- A handheld plastic welder draws its cooling air through slots in both side walls of its shell. Something behind the slots has to keep plastic swarf and dust out while the motor's fan still gets its air.
- Each wall is flat there and has seven slots, 3 x 12 mm, in four rows. Forward and down from the wall's upper rear corner, in mm, the rows cover:
  - 26 to 30 forward, 18 to 31 down
  - 24.9 to 29 forward, 34 to 47 down
  - 17 to 28 forward, 50 to 63 down
  - 9 to 27 forward, 66 to 79 down
- Inside the wall, a lobe of the handle reaches 23 mm forward between 18 and 44 mm down. Elsewhere the handle ends within 6 mm.
- The two walls are mirror images.
- 2,000 a year.

The slots need a filter that passes air over its whole area, so this is a flat pad of open foam, 3 mm thick. It is laser-cut from sheet, so 2,000 a year need no mould.

A plain rectangle over all four rows would run into the handle's lobe. The outline is therefore stepped. From 14 to 47 mm down it is only 10 mm wide and starts 24 mm forward, which clears the lobe by about 1 mm. From 47 to 82 mm down it widens to 28 mm and covers the two longer rows.

The pad overlaps the slots by about 3 mm or more at the top, bottom and front. The tightest place is the rear edge of the second row from the top, with about 0.9 mm, so it has to be placed with care when it is glued in.

Both faces are alike. Turned over, the same pad fits the opposite wall.

The model, in build123d:

```python
"""Vent mat. Open foam behind the inlet vents."""

from build123d import *

VENT_MAT, VENT_MAT_THICKNESS = [(6, 82), (6, 47), (24, 47), (24, 14), (34, 14), (34, 82)], 3  # forward and down from the wall's upper rear corner
UP = (0, 0, 1)


def outline(points, plane=Plane.XY, radius=0):
    with BuildSketch(plane) as sketch:
        turn = sum(a[0] * b[1] - a[1] * b[0] for a, b in zip(points, [*points[1:], points[0]]))
        Polygon(*(points if turn > 0 else points[::-1]), align=None)
        if radius:
            fillet(sketch.vertices(), radius)
    return sketch.sketch


def upward(points, z0, z1, mode=Mode.ADD, radius=0):
    """Extrudes an outline from z0 to z1."""
    return extrude(outline(points, Plane.XY.offset(z0), radius), z1 - z0, dir=UP, mode=mode)


with BuildPart() as part:
    upward(VENT_MAT, 0, VENT_MAT_THICKNESS, radius=2)

result = part.part
```
